Four swivelling casters steady a home robot that must cross 15 mm door sills, and each needs a fork for its roller. With the datum where the swivel axis meets the ground, the roller is 34 mm in diameter and 14 mm wide, on a 4 mm pin 10 mm behind the axis and 17 mm up; a 6 mm steel stem fixed in the fork turns in the robot's floor. The fork swings inside a round recess of 30 mm radius whose roof is 47.5 mm up, with a 1.6 mm washer between, and carries up to 70 N; the year's need is 80,000.

The sill sets the shape. A bare roller would meet a 15 mm edge just below its axle and stop dead, so the fork's front slopes at 35° down to the roller's rim and rides up the edge first.

Glass-filled nylon is tough enough for these blows and moulds the slope, cheeks and stem seat in one shot. Two side pins in the mould form the hole for the roller pin, at 3.96 mm so that it grips.

The cheeks are about 2.7 mm thick at the pin and leave the roller some 0.6 mm on each side. A 3 mm web closes the front; the rear is open. The fork's corners sweep a radius of about 26 mm, inside the recess.

The stem's bore is 5.94 mm, a press fit, and 8.4 mm long. With 70 N trailing by 10 mm, the pressure at its ends is about 10 MPa.

The part in build123d (millimetres):

```python
"""Caster fork. Its cheeks slope up to the front from the roller's rim, and lift the roller onto a sill."""

import math
from build123d import *

SKIRT_Z = 22
WALL = 2.5
DRAFT = 0.6
STEM_D = 6
ROLLER_D = 34
ROLLER_W = 14
ROLLER_HOLE = 3.96
TRAIL = 10
CROWN_Z = 37.5
CUP_Z = 47.5


def outline(*items):
    """A face through corners (x, y) or (x, y, radius); a list of three points is an arc, a longer one a spline."""
    runs = [[Vector(*p[:2]) for p in (item if isinstance(item, list) else [item])] for item in items]
    edges = []
    for run, following in zip(runs, runs[1:] + runs[:1]):
        if len(run) > 1:
            edges.append(Edge.make_three_point_arc(*run) if len(run) == 3 else Edge.make_spline(run))
        if (run[-1] - following[0]).length > 1e-6:
            edges.append(Edge.make_line(run[-1], following[0]))
    face = Face(Wire(edges))
    for x, y, radius in (item for item in items if isinstance(item, tuple) and len(item) == 3):
        face = face.fillet_2d(radius, [min(face.vertices(), key=lambda v: math.hypot(v.X - x, v.Y - y))])
    return face if face.normal_at().Z > 0 else Face(Wire([e.reversed() for e in face.outer_wire().order_edges()][::-1]))


def oblong(w, h, r=0, at=(0, 0)):
    return outline(*[(at[0] + u * w / 2, at[1] + v * h / 2, *([r] if r else [])) for u, v in ((-1, -1), (1, -1), (1, 1), (-1, 1))])


def turned(*items, at=Location()):
    """The solid that an outline of (radius, z) sweeps about z."""
    return at * Solid.revolve(Plane.XZ * outline(*items), 360, Axis.Z)


def prism(face, root, tip, draft=0):
    """The face at height root, drawn out to tip; with draft it narrows on the way."""
    face = Pos(0, 0, root) * face
    if not draft:
        return Solid.extrude(face, (0, 0, tip - root))
    if tip > root:
        return Solid.extrude_taper(face, (0, 0, tip - root), draft)
    return prism(Pos(0, 0, -root) * face, root, 2 * root - tip, draft).mirror(Plane.XY.offset(root))


def peg(d, root, tip, draft=0):
    """A pin of diameter d at its tip, which grows toward its root by the draft."""
    grow = abs(tip - root) * math.tan(math.radians(draft))
    return turned((0, root), (d / 2 + grow, root), (d / 2, tip), (0, tip))


def at_each(spots, solid, on=Location()):
    return [on * Pos(*spot) * solid for spot in spots]


def cut(solids):
    add(solids, mode=Mode.SUBTRACT)


def bosses(spots, d, root, tip, on=Location()):
    add(at_each(spots, peg(d, root, tip, DRAFT), on))


def holes(spots, d, mouth, floor, draft=0, on=Location()):
    cut(at_each(spots, peg(d, mouth, floor, draft), on))


def bores(spots, d, mouth, floor, on=Location(), lead=0.5, draft=0):
    """Seats with a lead-in at the mouth; d holds at half their depth."""
    way, r, lean = math.copysign(1, mouth - floor), d / 2, abs(mouth - floor) / 2 * math.tan(math.radians(draft))
    wide = r + lean + lead
    cut(at_each(spots, turned((0, mouth + way / 10), (wide, mouth + way / 10), (wide, mouth), (r + lean, mouth - lead * way), (r - lean, floor), (0, floor)), on))


ALONG_X = Plane.YZ.location  # sketch (y, z), drawn out along +x

top, axle = CROWN_Z + WALL, ROLLER_D / 2
with BuildPart() as part:
    add(prism(oblong(ROLLER_W + 7.2, 50, 3), top, 4, 0.7))
    add(ALONG_X * prism(outline((-26, top), (-26, SKIRT_Z), (TRAIL, -3, ROLLER_D / 2), (26, 24), (26, top)), -12, 12), mode=Mode.INTERSECT)
    cut(prism(oblong(ROLLER_W + 1.6, 54, 1, (0, 5)), 0, CROWN_Z, 0.7))
    bosses([(0, 0)], 11, top, CUP_Z - 1.6)
    bores([(0, 0)], STEM_D - 0.06, CROWN_Z, CUP_Z, lead=0.3)
    holes([(TRAIL, axle)], ROLLER_HOLE, -12, 12, on=ALONG_X)

result = part.part
```
